In a robot cell, a rocking lever presses down on parts. This note covers its middle piece, which swings on a fixed 12 mm pin; the pin's axis is the datum.

The lever passes through a window in a post. The window is 51 mm wide and 50 mm deep, and reaches from 47 mm below the pin to 62 mm above it. Its corners have a radius of 9 mm. The front swings 9° up and 25° down.

At the rear an air cylinder pushes with 295 N on a pin 150 mm behind the datum. That pin sits in a foot, 32 mm above the foot's seat. The foot needs a flat end face with four M5 threads, 22 mm apart in height and 37 mm across, and a 4 mm dowel midway between each pair.

A finger 20 mm wide lies on top and reaches 313 mm forward. Two M8 screws hold it, 60 and 85 mm in front of the datum.

It runs dry, all day. We need 200 a year.

The cylinder's foot sets the section: its screws are 37 mm apart, and with metal round them that asks for about 50 mm. So the lever is a 50 mm square bar of 6061, sawn to length, milled flat at the rear and drilled. Strength isn't the issue. At the pivot at most 295 x 0.15 = 44 N m gives 44,250 / 20,150 = 2.2 MPa.

Its rear face is 150 - 32 = 118 mm behind the pin, and its front end 100 mm ahead, just past the finger's second screw.

At 25° the bar's lower edge comes 39.5 mm below the pin at the window's faces, so 7.5 mm stay free in the middle. At the bar's sharp edges the window's rounded corners leave only 1.5 mm below and 0.5 - 0.13 = 0.37 mm beside, and that with the bar central. The bushes stand 0.3 mm proud, so it can shift 0.5 - 0.3 = 0.2 mm to a side. Then 0.8 mm stay free below and 0.37 - 0.2 = 0.17 mm beside: the edges still clear. The closing gap can crush a finger, so the valve vents both sides of the piston when the cell's light curtain or a door switch trips.

The pivot hole is reamed to 16 mm for two bronze bushes, since aluminium would wear on a dry steel pin. With 50 mm of width both can be 20 mm long, and their ends can stand proud to keep the bar off the post. The M8 threads are 18 mm deep, and the dowel holes are reamed for a press fit.

The model, in CadQuery:

```python
"""Lever."""

import cadquery as cq

PITCH = {2: 0.4, 3: 0.5, 4: 0.7, 5: 0.8, 6: 1, 8: 1.25, 10: 1.5, 12: 1.75, 16: 2}
TAP_DRILL = {3: 2.5, 4: 3.3, 5: 4.2, 6: 5, 8: 6.8, 10: 8.5, 12: 10.2, 16: 14}
PIVOT = 12
LEVER = 50
LEVER_ENDS = (-118, 100)
FINGER_SCREWS = (60, 85)
CLEVIS_FLANGE = (36, LEVER, 6)
CLEVIS_BOLTS = (22, 37)
CLEVIS_PIN = (4, 12)


def blind_holes(places, d, depth, drill, reach):
    """Drills into the workplane at each of its points. A blind hole ends in the drill's point."""
    tool = (
        cq.Workplane("XZ")
        .polyline([
            (0, 0),
            (d / 2, 0),
            (d / 2, -depth),
            (drill / 2, -depth),
            (drill / 2, -reach),
            (0, -reach - 0.3 * drill),
        ])
        .close()
        .revolve(360, (0, 0, 0), (0, 1, 0))
        .val()
    )
    return places.eachpoint(lambda loc: tool.moved(loc), True)


def tapped_holes(places, d, depth):
    return blind_holes(places, d, depth, TAP_DRILL[d], depth + 2 * PITCH[d])


def reamed_holes(places, d, depth):
    return blind_holes(places, d, depth, d - 0.2, depth + 1)


rear, front = LEVER_ENDS
lever = cq.Workplane("XY").box(front - rear, LEVER, LEVER).translate(((rear + front) / 2, 0, 0))

pivot = cq.Workplane("XZ").circle((PIVOT + 4) / 2).extrude(LEVER / 2, both=True)

# For a clevis foot on the rear face, that looks toward -x.
foot = cq.Workplane("ZY", origin=(rear, 0, 0))
clevis_bolts = tapped_holes(foot.rarray(*CLEVIS_BOLTS, 2, 2), 5, 12)
clevis_dowels = reamed_holes(
    foot.pushPoints([(0, side * CLEVIS_BOLTS[1] / 2) for side in (-1, 1)]),
    CLEVIS_PIN[0] - 0.02,
    CLEVIS_PIN[1] - CLEVIS_FLANGE[2] + 1,
)

top = cq.Workplane("XY", origin=(0, 0, LEVER / 2))
finger_screws = tapped_holes(top.pushPoints([(x, 0) for x in FINGER_SCREWS]), 8, 18)

result = lever.cut(pivot).cut(clevis_bolts).cut(clevis_dowels).cut(finger_screws)
```
